- Function: lets the unpressurised chamber of an air cylinder breathe, and keeps chips out.
- Port: G1/8 in an aluminium cover. From the cover's side face inward, it is threaded for 9 mm and then 8.8 mm across to 10.5 mm, ending in a 140 degree drill point.
- A 3 mm drilling enters through the port's floor.
- Air moved: 20 cm³ each way, up to 5 cycles a second.
- Nothing may project from the cover's face, and the part must be removable with a common tool.
- Surroundings: dusty factory air at 0 to 60 °C.
- Needed: 5,000 a year.

A perforated cup does this in one piece. Its face has 26 square holes of 0.45 mm, together 5.3 mm², about three quarters of the 7.1 mm² of the drilling that feeds them. At 5 cycles a second the mean flow is 200 cm³/s, or 38 m/s through the holes; the peaks are higher and have to be tested.

The cup is 9.05 mm long and is screwed in until its 8.5 mm nose meets the port's floor. That leaves its face 1.5 mm below the cover's surface. Only the outer 6 mm are threaded. A slot 6 x 0.8 mm and 1 mm deep takes a screwdriver. It is blind, so it adds no larger opening.

Acetal is tough enough for a small thread and doesn't rust. So many fine holes suit moulding, and the inside has half a degree of draft. The G1/8 thread is cut afterwards, which spares an unscrewing mould.

The model, in CadQuery:

```python
"""Vent. A G1/8 cup with its perforated face at z = 0."""

import math
import cadquery as cq

EDGE, LEAD_IN = 0.3, 0.5
PORT_D = 9.73
PORT_CORE_D = 8.8
PORT_DEPTH = 10.5
DRILL_POINT = 140
VENT_SUNK = 1.5
VENT_SLOT_L, VENT_SLOT_W = 6, 0.8
VENT_HOLE, VENT_HOLE_PITCH, VENT_FIRST_ROW, VENT_ROWS = 0.45, 0.85, 1, (5, 5, 3)
VENT_THREAD_L, VENT_NOSE_D = 6, 8.5  # the nose is tightened onto the port's floor
VENT_FACE_T, VENT_BORE, VENT_SLOT_DEPTH, VENT_DRAFT = 1.8, 6.6, 1, 0.5
VENT_L = PORT_DEPTH + (PORT_CORE_D - VENT_NOSE_D) / 2 / math.tan(math.radians(DRILL_POINT / 2)) - VENT_SUNK


def vent_hollows(length):
    """The cup's inside, the holes through its face, and a screwdriver slot along X."""
    depth = length - VENT_FACE_T
    mouth_r = VENT_BORE / 2 + depth * math.tan(math.radians(VENT_DRAFT))
    inside = (
        cq.Workplane("XZ")
        .polyline([(0, -VENT_FACE_T), (VENT_BORE / 2, -VENT_FACE_T), (mouth_r, -length), (0, -length)])
        .close()
        .revolve(360, (0, 0), (0, 1))
        .faces(">Z")
        .edges()
        .fillet(EDGE)
    )
    slot = cq.Workplane("XY").rect(VENT_SLOT_L, VENT_SLOT_W).extrude(-VENT_SLOT_DEPTH)
    points = []
    for row, count in enumerate(VENT_ROWS):
        y = VENT_FIRST_ROW + row * VENT_HOLE_PITCH
        for i in range(count):
            x = (i - (count - 1) / 2) * VENT_HOLE_PITCH
            points += [(x, y), (x, -y)]
    holes = cq.Workplane("XY").pushPoints(points).rect(VENT_HOLE, VENT_HOLE).extrude(-VENT_FACE_T - EDGE)
    return inside.union(slot).union(holes)


vent = (
    cq.Workplane("XY")
    .circle(PORT_D / 2)
    .extrude(-VENT_THREAD_L)
    .faces("<Z")
    .edges()
    .chamfer(LEAD_IN)
    .faces(">Z")
    .edges()
    .chamfer(EDGE)
    .union(cq.Workplane("XY").circle(VENT_NOSE_D / 2).extrude(-VENT_L))
    .cut(vent_hollows(VENT_L))
)

result = vent
```
